- Fixed half of a capacitive pressure cell, closing a reference vacuum above an alumina diaphragm.
- Datum: diaphragm's upper face, z = 0. Disc 18 across, free over 10; its centre rises 2.6 µm at full scale (0.133 MPa), in proportion to pressure.
- Fixed electrode: film 4.5 across; about 9.4 pF wanted at rest, before fringe field.
- The diaphragm needs a stop above 6 bar.
- Solder glass seals the rim; its thickness must not set the gap.
- Two headed pins, wire 0.6, head 1.3 × 0.5, brazed in at (0, 1.8) and (6.4, 1.8). They leave upward.
- House a getter pellet 2.6 × 1.2 with a spring 2.4 across, about 1.6 long when fitted, under a lid 5 × 0.6.
- Surrounding can: bore 19.4, ceiling at z = 5.3.
- Annual quantity 10,000.

The gap follows from the capacitance: 15.9 mm² of electrode and 9.4 pF need 15 µm. It is ground as a recess 16 mm wide across the plate. The two feet left outside it stand on the diaphragm, so the glass can sink without changing the gap. The recess is also the stop, touched at about 0.133 × 15 / 2.6 = 0.77 MPa.

Alumina matches the diaphragm. The plate is dry pressed with its pocket and holes, fired, then ground with the pins in place, so heads and recess come out flush.

At 4.5 mm thick, it takes a lid seat 0.8 mm deep and a getter pocket 3 mm across and 2.8 mm deep. That leaves a 0.9 mm floor, pierced by a 0.8 mm channel. The channel opens 3.8 mm from the centre, outside the electrode but inside the free diameter.

The pin holes are 0.75 mm, widened to 1.4 mm below for the heads and above for braze.

CAD program (FreeCAD, mm):

```python
"""Upper plate. The recess holds the fixed electrode and, outside the diaphragm's free diameter of 10, the glass seal, which sinks in the firing until the feet stand on the diaphragm."""

import FreeCAD as App
import Part
from FreeCAD import Vector

CELL_D = 18
UPPER_T = 4.5
GAP = 0.015
GAP_W = 16
SEAT_PLAY = 0.2
GETTER_AT, POCKET_D, POCKET_H, CHANNEL_D = (0, -3.8), 3, 2.8, 0.8
LID_D = 5
LID_SUNK = 0.8
HEAD_T = 0.5
PIN_HOLE = 0.75
PIN_Y = 1.8
FILLER_D = 1.4
FILLER_H = 1
SENSE_X, DRIVE_X = 0, 6.4  # one pin ends in the fixed electrode, the other over the diaphragm's clamped rim


def upper_pressing():
    """The upper plate before its recess is ground."""
    plate = Part.makeCylinder(CELL_D / 2, UPPER_T)
    top = Vector(*GETTER_AT, UPPER_T)
    down = Vector(0, 0, -1)
    plate = plate.cut(Part.makeCylinder(CHANNEL_D / 2, UPPER_T, top, down))
    plate = plate.cut(Part.makeCylinder(POCKET_D / 2, LID_SUNK + POCKET_H, top, down))
    plate = plate.cut(Part.makeCylinder((LID_D + SEAT_PLAY) / 2, LID_SUNK, top, down))
    for x in (SENSE_X, DRIVE_X):
        top = Vector(x, PIN_Y, UPPER_T)
        plate = plate.cut(Part.makeCylinder(PIN_HOLE / 2, UPPER_T, top, down))
        plate = plate.cut(Part.makeCylinder(FILLER_D / 2, FILLER_H, top, down))  # takes a ring of braze
        plate = plate.cut(Part.makeCylinder(FILLER_D / 2, GAP + HEAD_T, Vector(x, PIN_Y, 0)))
    return plate


recess = Part.makeBox(2 * CELL_D, GAP_W, GAP, Vector(-CELL_D, -GAP_W / 2, 0))

result = upper_pressing().cut(recess)
Part.show(result)
```
